A floor robot finds its dock by infrared light that may come from any side. Its receiver stands on top of the bumper, and this part is the window around it. Datum: the receiver's upright axis, z above ground.
- Bumper roof: z 71.2 to 73.2, with a hole of 17.6 mm. Fitted from below.
- Receiver: base 14.5 mm across, z 70.0 to 71.6, entering from below; above it a mirror cone up to 9.6 mm across, ending at z 77.
- Clear to infrared all round above z 73.2, but dark to the eye.
- Stay below z 88, so that the robot still passes under furniture.
- A low shelf may catch the window while both wheels push: 16 N sideways at its top.
- 100,000 a year, for dusty rooms.

Infrared must pass all round, so the window is a single domed cap without posts or seams. It is injection moulded in polycarbonate, dyed black but clear to infrared.

The outside is 17.4 mm across, which leaves 0.1 mm all round in the bumper's hole. A flange 20 mm across bears against the underside of the roof, so the cap cannot be pulled out upward. Glue all round the flange's upper face keeps it from dropping, and shuts the gap in the hole to dust. Inside, a bore of 14.6 mm centres the receiver's base, which is glued in, flush with the cap's foot. Higher up the bore narrows, still well clear of the mirror cone, and the roof's inner face, at z 78.4 on the axis and slightly lower outward, leaves 1.4 mm above the cone's middle and 1.1 mm above its rim.

The top ends at z 80 with a rounded edge, which helps it slip under a shelf. If it is caught, 16 N acts 8.8 mm above the flange. The tube's section modulus is about 260 mm³, so the stress is only 0.5 MPa.

The part in FreeCAD (millimetres):

```python
"""Turret window."""

import math

import FreeCAD as App
import Part
from FreeCAD import Vector

BUMPER_WALL = 2
TURRET_D = 17.4
COLLAR_TOP = 73.2
HEIGHT = 80
ROUNDING = 0.6


def at(x, z):
    return Vector(x, 0, z)


def line_fillet(before, corner, after, radius):
    """Start, middle and end of the arc that rounds the corner between two straight lines."""
    a = (before - corner).normalize()
    b = (after - corner).normalize()
    half = a.getAngle(b) / 2
    inward = (a + b).normalize()
    setback = radius / math.tan(half)
    middle = corner + inward * (radius / math.sin(half) - radius)
    return corner + a * setback, middle, corner + b * setback


def dome_fillet(dome, corner, after, radius):
    """Start, middle and end of the arc that rounds the corner between the dome's circle and the line down from it."""
    along = (after - corner).normalize()
    inward = Vector(along.z, 0, -along.x)
    # the centre lies one radius inside both the line and the dome
    start = corner + inward * radius - dome.Center
    b = start.dot(along)
    t = -b - math.sqrt(b ** 2 - start.dot(start) + (dome.Radius - radius) ** 2)
    centre = dome.Center + start + along * t
    on_dome = dome.Center + (centre - dome.Center).normalize() * dome.Radius
    middle = centre + (corner - centre).normalize() * radius
    return on_dome, middle, centre - inward * radius


r, seat = TURRET_D / 2, COLLAR_TOP - BUMPER_WALL

# outside: a shallow dome with a rounded rim
top, via = at(0, HEIGHT), at(r / 2, HEIGHT - 0.15)
rim, collar = at(r - 0.8, HEIGHT - 0.7), at(r, COLLAR_TOP)
outer = dome_fillet(Part.Circle(top, via, rim), rim, collar, ROUNDING)

# inside: a hollow with a rounded upper corner
inner_collar, inner_top = at(r - 1.4, COLLAR_TOP - 0.5), at(0, HEIGHT - 1.6)
inner = line_fillet(inner_collar, at(r - 2.1, HEIGHT - 2), inner_top, ROUNDING)

walls = Part.makePolygon([
    outer[-1],
    collar,
    at(r, seat),
    at(r + 1.3, seat),
    at(r + 1.3, seat - 1.2),
    at(r - 1.4, seat - 1.2),
    inner_collar,
    inner[0],
])
profile = Part.Wire([
    Part.Arc(top, via, outer[0]).toShape(),
    Part.Arc(*outer).toShape(),
    *walls.Edges,
    Part.Arc(*inner).toShape(),
    Part.makeLine(inner[-1], inner_top),
    Part.makeLine(inner_top, top),
])
cap = Part.Face(profile).revolve(Vector(0, 0, 0), Vector(0, 0, 1), 360)

result = cap
Part.show(result)
```
